Our robot vacuum cleaner draws its air with a small radial fan, driven directly by a brushless motor. Please design the rotating wheel.

All heights are from the motor's face. The motor's shaft is 3 mm, knurled, and ends at 10.3. The scroll's floor is at 2. Two screw heads stand on it, reaching a height of 4.1 and a radius of 10.4. The plate over the wheel has its underside at 13.5, with a central air inlet of 34 mm. The scroll's side wall comes as near as 29.4 mm to the axis.

It turns at 15,000 rpm, clockwise when seen from the inlet, for about 1,000 hours. The motor gives 0.006 N m continuously. The air has passed a fine filter and is at room temperature. Yearly need: 300,000.

The scroll's wall limits the radius. I take 28 mm, which leaves about 1.4 mm at the nearest point. The tip then moves at 2π × 250 × 0.028 = 44 m/s.

At that speed a plain ring of ABS would carry ρv² = 1,050 × 44² = 2 MPa. The open blades carry more, because the spin bends them outward about their feet. At the tip a blade is 1.04 mm thick where it leaves the disc, 0.9 mm on average and 8.6 mm high, and 0.78 of the pull acts across it. That is 1,050 × 1,571² × 0.028 × 0.0009 × 0.78 = 0.051 MPa, which bends each millimetre of blade with 0.051 × 8.6² / 2 = 1.9 N mm and stresses its foot with 1.9 / (1.04² / 6) = 10.5 MPa. ABS yields at about 40 MPa, so a light plastic wheel is strong enough, and easy on the bearings. It is injection moulded.

Nine blades curve backward against the clockwise turn, which suits a motor of limited torque. They start at a radius of 14 mm, within the inlet's 17, and end 0.7 mm below the plate. They stand open on a 1.4 mm disc, so the mould needs no slides.

The disc runs 0.8 mm above the scroll's floor. Its middle is raised by 2 mm to pass over the screw heads.

The hub's bore is 2.96 mm, a press fit on the knurl. It is closed at the top, so the shaft's end sets the wheel's height.

CAD program (build123d, mm):

```python
"""Impeller. Backward-curved blades, turning clockwise; z = 0 is the motor's face."""

import math
from build123d import *

WALL = 2.0
DRAFT = 1.0
PRESS = 0.04  # interference of shafts and axles in plastic, before their knurls, which add 0.15
LEAD_IN = 0.3
SCROLL_Z = 44
DUCT_Z = 57.5
IMPELLER_R = 28
BLADES = 9
FAN_MOTOR_REACH = 10.3
FAN_MOTOR = dict(d=28, length=20, boss=8, pitch=16, thread=2.5, shaft=3)


def polar(r, angle):
    return r * math.cos(math.radians(angle)), r * math.sin(math.radians(angle))


def disc(d, *places):
    with BuildSketch() as s:
        with Locations(*(places or [(0, 0)])):
            Circle(d / 2)
    return s.sketch


def shape(*corners):
    """A polygon; a third number rounds that corner."""
    with BuildSketch() as s:
        Polygon(*[c[:2] for c in corners], align=None)
        for x, y, r in (c for c in corners if len(c) > 2 and c[2]):
            fillet(s.vertices().sort_by_distance((x, y, 0))[0], r)
    return s.sketch


def pad(outline, z0, z1, draft=DRAFT, mode=Mode.ADD, on=Plane.XY):
    """Extrudes from z0 to z1, narrowing on the way."""
    with BuildPart() as prism:
        extrude(outline, abs(z1 - z0), taper=draft)
    add(on.location * Pos(0, 0, z0) * (prism.part if z1 > z0 else prism.part.mirror(Plane.XY)), mode=mode)


def pocket(outline, z0, z1, draft=DRAFT, on=Plane.XY):
    pad(outline, z0, z1, draft, Mode.SUBTRACT, on)


def hole(d, z0, z1, *places, on=Plane.XY):
    pocket(disc(d, *places), z0, z1, 0, on)


def lead_in(d, mouth, way, *places):
    """A chamfer at the mouth of a hole that runs along way."""
    pocket(disc(d + 2 * LEAD_IN, *places), mouth, mouth + way * 2 * LEAD_IN, 30)


def turned(*corners, arc=360, mode=Mode.ADD, on=Plane.XY):
    """Revolves a profile of (r, z) corners; an arc is centred on -y."""
    with BuildPart() as ring:
        revolve(Plane.XZ * shape(*corners), Axis.Z, arc)
    add(on.location * Rot(0, 0, 270 - arc / 2) * ring.part, mode=mode)


z, top = WALL + 0.8, DUCT_Z - SCROLL_Z - 0.7
with BuildSketch() as blade:
    with BuildLine():
        front, back = ([polar(r, a + math.degrees(way / r)) for r, a in ((14, 0), (21, 24), (IMPELLER_R - 0.3, 42))] for way in (-0.85, 0.85))
        ThreePointArc(*front)
        ThreePointArc(*back)
        Line(front[0], back[0])
        Line(front[2], back[2])
    make_face()
with BuildPart() as p:
    turned((0, z + 2), (10.8, z + 2), (12, z), (IMPELLER_R, z), (IMPELLER_R - 0.05, z + 1.4), (12.8, z + 1.4), (11.4, z + 3.4), (3.6, z + 3.4), (3.2, FAN_MOTOR_REACH + 1.2), (0, FAN_MOTOR_REACH + 1.2))
    with PolarLocations(0, BLADES):
        pad(blade.sketch, z + 1, top)
    hole(FAN_MOTOR["shaft"] - PRESS, z, FAN_MOTOR_REACH)  # the shaft meets its floor
    lead_in(FAN_MOTOR["shaft"] - 0.1, z + 2, 1)

result = p.part
```
